- Fore-and-aft member in the floor-standing frame of a glue-dispensing cell; 480 a year.
- It fits squarely between two upright aluminium faces 820 mm apart.
- Corner brackets, 28 mm wide, join it at both ends with M8 screws 20 mm from the corner.
- Floor sheet, tabletop brackets and a console bracket also attach to it with M5 and M8 screws. Their places differ from rail to rail, and some are set only at assembly.
- Room: 45 mm wide, 90 mm high.
- Worst load, on the rails under the robot arm: 350 N·m of bending in the vertical plane, from half the arm's 720 N·m stopping moment and half its weight, both acting 80 mm from one end.
- Dry indoor shop. No welding jig is available.

Fixings at changing places rule out a drilled tube, which would need a different hole pattern for each position. A slotted 6063-T6 profile takes sliding nuts anywhere along its length, so one piece serves all eight places and needs nothing but a saw cut at 820 mm.

The section is 40 × 80 mm and stands upright, with its depth in the plane of bending. There is one slot in each narrow face and two in each broad one. Each opens 8.2 mm wide between lips 4 mm thick, which carry the nuts' pull.

For strength I count only the outer 2.5 mm of the top and bottom skins: 2 × 79.5 × 38.75² = 239,000 mm⁴. Then 350,000 × 40 / 239,000 = 59 MPa, low for this alloy even with the webs ignored. The hollow core saves weight where it costs little stiffness. The four corner chambers cost more: they lie just inside the skins and take about 17% of the stiffness in the vertical plane. The sum above counts only metal outside them, so the 59 MPa stands.

The part in build123d (millimetres):

```python
"""Side rail, drawn on end: z runs along its length from one end, and y is up in the frame."""

from functools import cache
from build123d import *

DEPTH = 900
UNIT = 40  # the profile is 1 x 2 units, with 8 mm slots
SIDE_RAIL = DEPTH - 2 * UNIT
SLOT_WIDE, SLOT_LIP, SLOT_DEEP, CORE_HOLE = 8.2, 4, 12.5, 6.8


def corners(dx, dy, centre=(0, 0)):
    return shifted([(sx * dx / 2, sy * dy / 2) for sx in (1, -1) for sy in (1, -1)], centre)


def pair(dx, dy, centre=(0, 0)):
    return shifted([(dx / 2, dy / 2), (-dx / 2, -dy / 2)], centre)


def shifted(spots, by):
    return [(u + by[0], v + by[1]) for u, v in spots]


def slots():
    """The profile's six slots: each place looks out of its face."""
    return [Pos(sx * UNIT / 2, sy * UNIT / 2) * Rot(0, 0, -90 * sx) for sx in (1, -1) for sy in (1, -1)] + [Pos(0, UNIT), Pos(0, -UNIT) * Rot(0, 0, 180)]


@cache
def profile_section():
    half = [(SLOT_WIDE / 2, 0), (SLOT_WIDE / 2, -SLOT_LIP), (9, -SLOT_LIP), (9, -8), (4.5, -SLOT_DEEP)]
    with BuildSketch() as section:
        RectangleRounded(UNIT, 2 * UNIT, 2)
        with Locations(*slots()):
            Polygon(*half[::-1], *[(-x, y) for x, y in half], align=None, mode=Mode.SUBTRACT)
        with Locations(*pair(0, UNIT)):
            Circle(CORE_HOLE / 2, mode=Mode.SUBTRACT)
        Polygon((17, -8), (17, 8), (10, 8), (4.5, 13), (-4.5, 13), (-10, 8), (-17, 8), (-17, -8), (-10, -8), (-4.5, -13), (4.5, -13), (10, -8), align=None, mode=Mode.SUBTRACT)
        with Locations(*corners(UNIT - 11, 2 * UNIT - 11)):
            Rectangle(6, 6, mode=Mode.SUBTRACT)
    return section.sketch


@cache
def make_side_rail():
    with BuildPart() as rail:
        extrude(profile_section(), amount=SIDE_RAIL)
    return rail.part


result = make_side_rail()
```
